- Lifts one corner of an 86 g toy quadcopter; it turns clockwise, seen from above.
- Speed and load: about 8,100 rpm in hover; at full throttle 9,550 rpm on a half-used battery and about 10,500 rpm on a full one. Thrust reaches 0.39 N on a full battery, and drive torque peaks at 5.0 mN·m.
- Datum: the shoulder of the seat it stands on, on the rotor's axis, z up.
- Seat: a 3.3 mm spigot with two flats 2.8 mm apart, 4.85 mm high, tapering 0.6° a side. A 1.4 x 4 mm screw enters its top; the head is 2.7 mm across and 1.2 mm high.
- Neighbouring rotors turn 94 mm away.
- Below: a fixed boss reaches z = 0.05 between 4.9 and 11.8 mm from the axis. Other housings stay under z = -2.7.
- It hits walls and floors, and users replace it with a screwdriver.
- 400,000 a year. The shop can't fill long sections under about 0.75 mm.

Disc area is the cheapest way to lower hover power, so the propeller takes 85 mm of the 94 mm between axes and keeps 9 mm between discs. PP bends in a crash where a stiffer plastic would snap, and both blades and the hub come out of one mould.

The blades twist from about 25° near the root to 20° at the tip, while the chord falls from 13.5 to 8.7 mm. Sections are 1.0 mm thick at 11 mm radius and 0.82 mm at the tip. The rear part keeps 0.75 mm until near the trailing edge, then runs out to 0.3 mm, both measured square to its surface. The blade slopes there by 42° at 11 mm radius and by 33° at the tip, so 0.75 mm along z would leave a wall of only 0.75 x cos 42° = 0.56 mm and 0.75 x cos 33° = 0.63 mm: too thin for the shop to fill. The rear part is therefore 1.0 mm thick along z at 11 mm radius and 0.9 mm at the tip. Near the hub, half the peak thrust at a 25 mm lever bends a section of about 7 x 1 mm: 0.195 x 25 / 1.17 = 4 MPa.

The hub is 5.2 mm across. Its pocket follows the seat's taper with 0.1 mm of play, so it comes free as soon as it lifts. The screw's head sits in a recess 2 mm deep.

The part in build123d (millimetres):

```python
"""Propeller B. The seat's shoulder, z = 0 in the brief, lies at z = 42.25 here. The pocket's roof rests on the spigot, and the hub ends 0.15 above the shoulder."""

import functools
import math
from bisect import bisect
from build123d import *

DRAFT, BORE_DRAFT = 1.0, 0.6
GAP = 0.15  # between mouldings that pass each other
FREE_HOLE = 1.6
SEAT_Z = 39.4
SEAT_TOP = 47.1
SPIGOT_D = 3.3
SPIGOT_FLATS = 2.8
SPIGOT_PLAY = 0.1
PROP_R, HUB_D, HUB_TOP, HUB_Z, HUB_POCKET, HUB_POCKET_Z = 42.5, 5.2, 50, 42.4, 3.4, 48
BLADE = [(0, 3.2, 48.5, 0, 48.6, -3.7, 48.5, 1.3), (5, 3.1, 48.5, -1.6, 48, -7.2, 45, 1.15), (11, 3, 48.45, -3.2, 47.3, -9.3, 42.8, 1.0),
         (27, 2.75, 48.45, -2.4, 47.5, -7.5, 44.2, 0.88), (43, 2.5, 48.4, -1.6, 47.7, -5.7, 45.5, 0.82)]
AEROFOIL = [(0, 0.3, 0), (0.05, 0.68, 0), (0.14, 0.92, 0), (0.3, 1, 0), (0.55, 0.6, 0.33), (0.78, 0.15, 0.68), (0.9, 0, 0.75), (1, 0, 0.3)]
BLADE_PLAN = [(0, 3.5), (0, -3.2), (4.2, -3.7), (10, -9.6), (PROP_R - 0.4, -6.1), (PROP_R, 2.8)]
BLADE_CORNER = 1.8


def lean(height, draft):
    return abs(height) * math.tan(math.radians(draft))


def inset(points, by):
    """An anticlockwise outline with its sides moved in, all alike or each by its own amount."""
    by = by if isinstance(by, list) else [by] * len(points)
    sides = [Vector(b[0] - a[0], b[1] - a[1]).normalized() for a, b in zip(points, points[1:] + points[:1])]
    moved = []
    for k, (x, y) in enumerate(points):
        a, b = sides[k - 1], sides[k]
        turn = a.X * b.Y - a.Y * b.X
        moved.append((x + (by[k - 1] * b.X - by[k] * a.X) / turn, y + (by[k - 1] * b.Y - by[k] * a.Y) / turn))
    return moved


def prism(points, z0, z1, draft=0, wall=0.0, at=None):
    """Narrows from z0 toward z1 by draft (one angle, or one a side); the outline holds at the height at."""
    drafts = draft if isinstance(draft, list) else [draft] * len(points)
    way, at = math.copysign(1, z1 - z0), z0 if at is None else at
    low, high = ([(x, y, z) for x, y in inset(points, [wall / math.cos(math.radians(d)) + way * (z - at) * math.tan(math.radians(d)) for d in drafts])] for z in (z0, z1))
    loops = [low, high] + [[low[k - 1], low[k], high[k], high[k - 1]] for k in range(len(points))]
    return Solid(Shell([Face(Wire.make_polygon(loop)) for loop in loops])).fix()


def block(x0, x1, y0, y1, z0, z1, draft=0):
    (x0, x1), (y0, y1) = sorted((x0, x1)), sorted((y0, y1))
    return prism([(x0, y0), (x1, y0), (x1, y1), (x0, y1)], z0, z1, draft)


def post(x, y, z0, z1, d, draft=BORE_DRAFT):
    """A boss or core pin, d across at z0, that narrows toward z1."""
    foot = Plane((x, y, z0), x_dir=(0, 1, 0), z_dir=(0, 0, z1 - z0))
    return Solid.make_cone(d / 2, d / 2 - lean(z1 - z0, draft), abs(z1 - z0), foot) if draft else Solid.make_cylinder(d / 2, abs(z1 - z0), foot)


def eased(rows, count):
    """Rows at even steps of the radius (y in this function), on curves that pass through the given ones and never overshoot them."""
    steps = [b[0] - a[0] for a, b in zip(rows, rows[1:])]
    rates = [[(v - u) / h for u, v in zip(a, b)] for a, b, h in zip(rows, rows[1:], steps)]
    slopes = [rates[0], *([2 * p * q / (p + q) if p * q > 0 else 0 for p, q in zip(a, b)] for a, b in zip(rates, rates[1:])), rates[-1]]
    out = []
    for i in range(count):
        y = rows[0][0] + i * sum(steps) / (count - 1)
        k = min(bisect([r[0] for r in rows], y), len(steps)) - 1
        t, h = (y - rows[k][0]) / steps[k], steps[k]
        out.append([(1 + 2 * t) * (1 - t) ** 2 * a + t * (1 - t) ** 2 * h * p + t * t * (3 - 2 * t) * b + t * t * (t - 1) * h * q
                    for a, b, p, q in zip(rows[k], rows[k + 1], slopes[k], slopes[k + 1])])
    return out


def spigot(play=0.0):
    """Round with two flats; it is drafted, so that the propeller comes free as soon as it lifts."""
    flat = (SPIGOT_FLATS + play) / 2
    return post(0, 0, HUB_Z - GAP, SEAT_TOP, SPIGOT_D + play) & block(-HUB_D, HUB_D, -flat, flat, HUB_Z - GAP, SEAT_TOP, BORE_DRAFT)


def blade_section(row, ceiling):
    """The aerofoil about its camber line, with its thickness square to that line; with ceiling, all from that line, drawn on past both edges, up to that height."""
    r, lead, lead_z, middle, middle_z, trail, trail_z, thick = row
    camber = lambda u, *v: v[0] + 2 * u * (v[1] - v[0]) + u * (2 * u - 1) * (v[2] - 2 * v[1] + v[0])
    rate = lambda u, *v: 2 * (v[1] - v[0]) + (4 * u - 1) * (v[2] - 2 * v[1] + v[0])
    steep = lambda u: math.hypot(1, rate(u, lead_z, middle_z, trail_z) / rate(u, lead, middle, trail))  # height along z for each mm of wall square to the slope
    line = lambda stations: Edge.make_spline([(r, camber(u, lead, middle, trail), camber(u, lead_z, middle_z, trail_z) + up) for u, up in stations], parameters=[u for u, up in stations])
    if ceiling:
        under = line([(-0.04, 0), (0.5, 0), (1.04, 0)])
        top = Edge.make_line((r, (under @ 0).Y, ceiling), (r, (under @ 1).Y, ceiling))
    else:
        top, under = (line([(u, side * steep(u) * (share * thick + more) / 2) for u, share, more in AEROFOIL]) for side in (1, -1))
    return Wire([top, Edge.make_line(top @ 1, under @ 1), under, Edge.make_line(under @ 0, top @ 0)])


def blade_sheet(ceiling=None):
    """The twisted wing that a blade is cut from; with ceiling, all between its middle and that height."""
    return Solid.make_loft([blade_section(row, ceiling) for row in eased(BLADE, 13)])


@functools.cache
def make_propeller_a():
    """Turns anticlockwise, seen from above."""
    with BuildPart() as blade:
        with BuildSketch(Plane.XY.offset(SEAT_Z)) as plan:
            Polygon(*BLADE_PLAN, align=None)
            fillet([v for v in plan.vertices() if v.X > 9], BLADE_CORNER)
            fillet([v for v in plan.vertices() if 4 < v.X < 5], 3 * BLADE_CORNER)
        extrude(amount=HUB_TOP - SEAT_Z)
        add(blade_sheet(), mode=Mode.INTERSECT)
    with BuildPart() as propeller:
        with BuildSketch(Plane.XZ):
            Polygon((0, HUB_Z), (HUB_D / 2 - 0.3, HUB_Z), (HUB_D / 2 - 0.1, HUB_Z + 0.3), (HUB_D / 2, HUB_TOP - 1), (HUB_D / 2, HUB_TOP), (0, HUB_TOP), align=None)
        revolve(axis=Axis.Z)
        fillet(propeller.edges().group_by(Axis.Z)[-1], 0.2)
        with PolarLocations(0, 2):
            add(blade.part)
        add([spigot(SPIGOT_PLAY), post(0, 0, HUB_TOP, HUB_POCKET_Z, HUB_POCKET, DRAFT)], mode=Mode.SUBTRACT)
        Hole(FREE_HOLE / 2, HUB_TOP)
    return propeller.part


right = make_propeller_a()

with BuildPart() as left:
    add(mirror(right, Plane.YZ, mode=Mode.PRIVATE))

result = left.part
```
